- 4,000 a year, for a robot arm's elbow: it carries the forearm tube from the elbow joint's turning flange.
- Datum: centre of the joint face, z toward the joint, x toward the forearm.
- Joint flange: 116 mm across, with a pilot 89.91 mm across and 4 mm high. Ten M4 screws on a 102 mm circle, at 30° steps but none at 0° and 180°, reach 7.2 mm into this piece.
- An M3 screw along x, 3 mm below the face, enters a notch in the pilot.
- Forearm tube: along x, 54.35 mm below the face, starting at x = 66 mm. It is 75 mm across, bored to 70.8 mm for 31 mm. A 5 mm dowel enters it 15 mm from its end, on the side away from the joint.
- Wires pass from joint to tube; keep 55 mm open.
- Torque about the joint axis: up to 200 Nm.
- Dust and splashes.
- Bare metal contact with the joint's flange and with the tube, to drain static.

The piece has to turn a corner, step sideways and shrink from 116 to 75 mm, with wires inside. A welded bend would distort at the faces. I cast it in A356 in a metal mould. The cavity is wider than either opening, so a sand core forms it.

Walls are 4.5 mm, thinning to about 4 mm on the inside of the bend. At the joint they thicken to a ring 14 mm deep, because the M4 tapping holes go 11.1 mm down. The outside leaves both faces squarely, so it runs flush into flange and tube.

The forearm end is a spigot 30 mm long, 70.6 mm across with a 61 mm bore. A 4 mm land at its root, 70.88 mm across, presses into the tube and centres it; the rest is bonded and dowelled. At 200 Nm the spigot sees 200,000 / 15,300 = 13 MPa at its flanks. The dowel hole lies on the neutral axis of that bending, where it adds next to nothing.

Only the coupling face with its 90 mm pilot bore, the threads, the seat of the M3 screw and the spigot with its shoulder and dowel hole are machined. The outside is powder coated; the machined faces stay bare, so that static can drain from tube to joint.

CAD program (FreeCAD, mm):

```python
"""Elbow piece."""

import math
import FreeCAD as App
import Part
from FreeCAD import Vector

WRIST_OFFSET = 109.15
PITCH = {2: 0.4, 2.5: 0.45, 3: 0.5, 4: 0.7, 6: 1, 8: 1.25, 12: 1.5, 14: 2}
TAP_DRILL = {2: 1.6, 2.5: 2.05, 3: 2.5, 4: 3.3, 6: 5, 8: 6.8, 12: 10.5}
LEAD_IN = 0.4
PILOT_DEPTH = 4.5
LOCATOR_AT = 3  # locating screw, from the seam
SPOT_D, SPOT_DEPTH = 5.8, 0.5


class L:
    """The sizes of the large joint module."""
    r, out, port = 58, 67, 68.85
    screw, bolt_r, port_step = 4, 51, 30
    pilot_r, thread = 45, 9
    port_angles = [a for a in range(0, 360, port_step) if a % 180]


class S:
    """The sizes of the small joint module."""
    r, out, port = 37.5, 49, 45.65


FORE_D, FORE_WALL = 75, 2.5
TUBE_SKIM, GLUE_LINE = 0.4, 0.1  # each tube end is bored this much into its wall
SPIGOT_LAND = (4, 0.04)  # at a spigot's root, bare and pressed in, it centres and earths the tube: long, tight on the radius
TUBE_DOWEL = (5, 10)  # clocks the forearm tube and backs up its bond: across, long
ELBOW_SPIGOT = (30, 61)  # long, bore
ELBOW_STEP = L.out + L.port + S.out + S.port - WRIST_OFFSET - L.out  # elbow seam to forearm axis
ELBOW_REACH = 66  # elbow axis to forearm seam
ELBOW_WALL = 4.5
ELBOW_RING = 13
ELBOW_BACK = (60, 80)  # on the outside of the bend, the curve's control points stand this far off the large and the small face
ELBOW_THROAT = (12, 8)  # the same on the inside of the bend
FORE_SPIGOT_R = FORE_D / 2 - FORE_WALL + TUBE_SKIM - GLUE_LINE

X, Z = Vector(1, 0, 0), Vector(0, 0, 1)


def polar(r, angle):
    return Vector(r * math.cos(math.radians(angle)), r * math.sin(math.radians(angle)), 0)


def circle_of(r, angles):
    return [polar(r, a) for a in angles]


def round_piece(points):
    """The solid of revolution about Z of a (radius, height) profile."""
    corners = [Vector(r, 0, z) for r, z in points]
    section = Part.Face(Part.makePolygon(corners + corners[:1]))
    return section.revolve(Vector(0, 0, 0), Z, 360)


def drill_depth(d, thread):
    return thread + 3 * PITCH[d]


def drill(shape, points, normal, d, depth):
    """Holes that start at the points and go in against the normal."""
    return shape.cut([Part.makeCylinder(d / 2, depth, p - normal * depth, normal) for p in points])


def tap(shape, points, normal, d, thread):
    shape = drill(shape, points, normal, TAP_DRILL[d], drill_depth(d, thread))
    return drill(shape, points, normal, d, thread)


def coupling_port(shape, j):
    """Pilot bore, ring of threads and locating thread of a face that takes a keyhole flange."""
    shape = shape.cut(round_piece([(0, 0), (j.pilot_r + LEAD_IN, 0), (j.pilot_r, -LEAD_IN),
                                   (j.pilot_r, -PILOT_DEPTH), (0, -PILOT_DEPTH)]))
    shape = tap(shape, circle_of(j.bolt_r, j.port_angles), Z, j.screw, j.thread)
    seat = Vector(j.r - SPOT_DEPTH, 0, -LOCATOR_AT)
    shape = drill(shape, [seat + X * 3], X, SPOT_D, 3)
    return drill(shape, [seat], X, 3, j.r - j.pilot_r + 1.5)


ELBOW_PORT = App.Placement(Vector(ELBOW_REACH, 0, -ELBOW_STEP),
                           App.Rotation(Vector(0, -1, 0), Vector(0, 0, -1), Vector(1, 0, 0)))


def elbow_body(wall=0):
    """A reducing bend that leaves both of its faces squarely. Rows: outer point, inner point, half width."""
    big, small, w = L.r - wall, S.r - wall, math.sqrt(0.5)
    low, high = -ELBOW_STEP - small, -ELBOW_STEP + small
    rows = [((-big, 0, 0), (big, 0, 0), big),
            ((-big, 0, wall / 2 - ELBOW_BACK[0]), (big, 0, -wall / 2 - ELBOW_THROAT[0]), big),
            ((ELBOW_REACH - ELBOW_BACK[1] + wall / 2, 0, low), (ELBOW_REACH - ELBOW_THROAT[1] - wall / 2, 0, high), small),
            ((ELBOW_REACH, 0, low), (ELBOW_REACH, 0, high), small)]
    rows = [((Vector(*a) + Vector(*b)) * 0.5, (Vector(*a) - Vector(*b)) * 0.5, Vector(0, half, 0)) for a, b, half in rows]
    faces = []
    for a in (1, -1):
        for b in (1, -1):
            surface = Part.BezierSurface()
            surface.increase(3, 2)
            for i, (c, u, v) in enumerate(rows, 1):
                surface.setPole(i, 1, c + u * a, 1.0)
                surface.setPole(i, 2, c + u * a + v * b, w)
                surface.setPole(i, 3, c + v * b, 1.0)
            faces.append(surface.toShape())
    for c, u, v in (rows[0], rows[-1]):
        arcs = [Part.Arc(c + u * a, c + (u * a + v * b) * w, c + v * b).toShape()
                for a, b in ((1, 1), (-1, 1), (-1, -1), (1, -1))]
        faces.append(Part.Face(Part.Wire(arcs)))
    skin = Part.Compound(faces)
    skin.sewShape()
    return Part.Solid(skin.Shells[0])


def elbow_core(beyond=0):
    """The room in the elbow piece: it narrows to a thick ring at the joint, and to the bore of the spigot."""
    room = elbow_body(ELBOW_WALL).common(Part.makeBox(
        L.r + ELBOW_REACH - ELBOW_WALL, 2 * L.r, 2 * ELBOW_STEP - ELBOW_RING - 1,
        Vector(-L.r, -L.r, -2 * ELBOW_STEP)))
    ring_bore = Part.makeCylinder(L.pilot_r - 1.5, ELBOW_RING + 2 + beyond, Vector(0, 0, -ELBOW_RING - 2))
    spigot_bore = Part.makeCylinder(ELBOW_SPIGOT[1] / 2, ELBOW_WALL + 1 + ELBOW_SPIGOT[0] + beyond,
                                    Vector(ELBOW_REACH - ELBOW_WALL - 1, 0, -ELBOW_STEP), X)
    return room.fuse(ring_bore).fuse(spigot_bore)


# from the shoulder, over the land, to the bonded radius
land = FORE_SPIGOT_R + GLUE_LINE + SPIGOT_LAND[1]
spigot = round_piece([(0, 0), (land, 0), (land, SPIGOT_LAND[0]), (FORE_SPIGOT_R, SPIGOT_LAND[0]),
                      (FORE_SPIGOT_R, ELBOW_SPIGOT[0] - 2 * LEAD_IN),
                      (FORE_SPIGOT_R - 2 * LEAD_IN, ELBOW_SPIGOT[0]), (0, ELBOW_SPIGOT[0])])

part = elbow_body().fuse(spigot.transformed(ELBOW_PORT.toMatrix()))
part = part.cut(elbow_core(1))
part = coupling_port(part, L)
dowel_at = Vector(ELBOW_REACH + ELBOW_SPIGOT[0] / 2, 0, -ELBOW_STEP - FORE_D / 2)
part = drill(part, [dowel_at], -Z, *TUBE_DOWEL)

result = part
Part.show(result)
```
